Two of these square a tilting rotary table on a machining centre, so at 300 tables we need 600 a year. Each sits partly in the table's steel base and partly in the machine's 18 mm T-slot.

The base has an 18 mm wide groove, 5 mm deep, along its underside. The two places lie 280 mm apart on the groove's centre line. A like groove runs across it, with places 160 mm apart, and the customer picks the one that suits his machine. Above the groove's floor there is 19 mm of steel, which can be tapped.

Four T-bolts carry the cutting forces; this part only aligns. Play should turn the table by no more than about one arc minute at the 280 mm spacing. Coolant and chips lie in the slot.

The part must fit two 18 mm grooves closely and move from one base groove to the other. A plain block, milled from C45, does this.

It is 17.96 mm wide. The 0.04 mm of play gives 0.04 / 280 rad = 29 arc seconds in the base and the same in a T-slot of exactly 18 mm, together just under one arc minute. The height of 10 mm puts 5 mm in the base and leaves 5 mm for the slot.

One M6 cap screw holds it, so changing grooves takes one key. Its 6 mm head lies in a counterbore 6.5 mm deep and does not stand out; 3.5 mm of steel stays under it. The 11 mm counterbore leaves 3.5 mm of wall on each side. An M8 head, 8 mm high, would leave only 2 mm beneath it. The block is 25 mm long, with 1 mm chamfers on its four upright edges.

The model, in OpenSCAD:

```openscad
// Guide block, drawn upside down: z = 0 lies on the floor of the base's groove,
// and the counterbore opens into the T-slot.

$fn = 96;

CLEAR = 6.6;  // M6
HEAD = 10;    // M6
FIT = 0.04;
GUIDE_W = 18;
GUIDE_DEEP = 5;

length = 25;
width = GUIDE_W - FIT;
height = 2 * GUIDE_DEEP;
corner = 1;
sunk = 6.5;
eps = 0.01;

module block() {
    linear_extrude(height)
        hull() {
            square([length - 2 * corner, width], center = true);
            square([length, width - 2 * corner], center = true);
        }
}

module counterbored() {
    translate([0, 0, -eps])
        cylinder(d = CLEAR, h = height + 2 * eps);
    translate([0, 0, height - sunk])
        cylinder(d = HEAD + 1, h = sunk + eps);
}

difference() {
    block();
    counterbored();
}
```
